The handle of a 1.16 kg lantern, which crews carry, fold down and lock upright for signalling. Heights are from its pivot line, radii from the lantern's axis.

- It hangs in two ears, one each side: slots of 3.4 mm wire, 5.4 mm wide at their closed tops and 3.8 below; tops at radius 87, height +4.5.
- Raised, it is pushed down the ears and catches under two hooks of 3.8 mm wire. Their crowns are at radius 85.5, height -26, and they open opposite ways. It needs 34 mm of slide to pass them.
- The frame reaches radius 78.3; the bail swings outside it, from back to front.
- The hot lid's top is at +54. Locked, the hand needs 100 mm above that.
- Let go, it leans back 28.5° on the ears. The floor is at -186.
- Pull at the hand: 23 N.
- Rain; 50,000 a year.

One bent wire can do all this if its ends are long loops, not simple eyes. Each loop is 52 mm long, so it can slide 44 mm down its ear. It has a tight round head that turns in the ear and catches under the hook. The inner leg is S-curved: its waist gives room to spring the head outward past the hook.

The arms run at radius 82, 2 mm clear of the frame. From pivot to bow is 208 mm. Locked, that leaves 108 mm for the hand; folded at 28.5°, the bow stays 1.5 mm off the floor.

Half the pull acts 87 mm from the middle of the bow: 11.4 × 87 / 3.86 = 257 MPa at most in 3.4 mm wire, above soft steel's 235. I use hard-drawn wire of S355 strength, which also springs back after locking. It is zinc coated. The wire former bends it with the loops open, and they are closed once it is through the ears.

The model, in FreeCAD:

```python
"""Bail."""

from math import cos, tan

import FreeCAD as App
import Part
from FreeCAD import Vector

BAIL_WIRE = 3.4
BAIL_R = 82
BAIL_DROP = 208
LOOP_TOP, LOOP_BEND, LOOP_L = 0.8, 5.1, 52
BAIL_HALF = [(BAIL_R + 2.3, 0, -LOOP_L), (99, 0, 2 - LOOP_L, 4), (85.2, 0, LOOP_TOP, LOOP_BEND), (74.6, 0, LOOP_TOP, LOOP_BEND),
             (78.4, 0, -22, 10), (75.7, 0, -33, 7), (BAIL_R, 0, -44, 10), (BAIL_R, 0, -BAIL_DROP, BAIL_R)]
BAIL = BAIL_HALF + [(-x, *rest) for x, *rest in BAIL_HALF[::-1]]


def path(corners):
    """Straights through the corners, joined by arcs."""
    points = [Vector(*corner[:3]) for corner in corners]
    at = points[0]
    edges = []
    for a, b, c, (*_, radius) in zip(points, points[1:], points[2:], corners[1:]):
        into, out = (b - a).normalize(), (c - b).normalize()
        half = into.getAngle(out) / 2
        reach = radius * tan(half)
        start, end = b - into * reach, b + out * reach
        assert (start - at).dot(into) > -1e-4, f"no room for the bend at {b}"
        if (start - at).Length > 1e-4:
            edges.append(Part.LineSegment(at, start).toShape())
        middle = b + (out - into).normalize() * (radius / cos(half) - radius)
        edges.append(Part.Arc(start, middle, end).toShape())
        at = end
    edges.append(Part.LineSegment(at, points[-1]).toShape())
    return Part.Wire(edges)


d = BAIL_WIRE

line = path(BAIL)
start = Vector(*BAIL[0][:3])
along = Vector(*BAIL[1][:3]) - start

profile = Part.Wire(Part.makeCircle(d / 2, start, along))
result = line.makePipeShell([profile], True, False, 1)  # solid, not Frenet, right corners

Part.show(result)
```
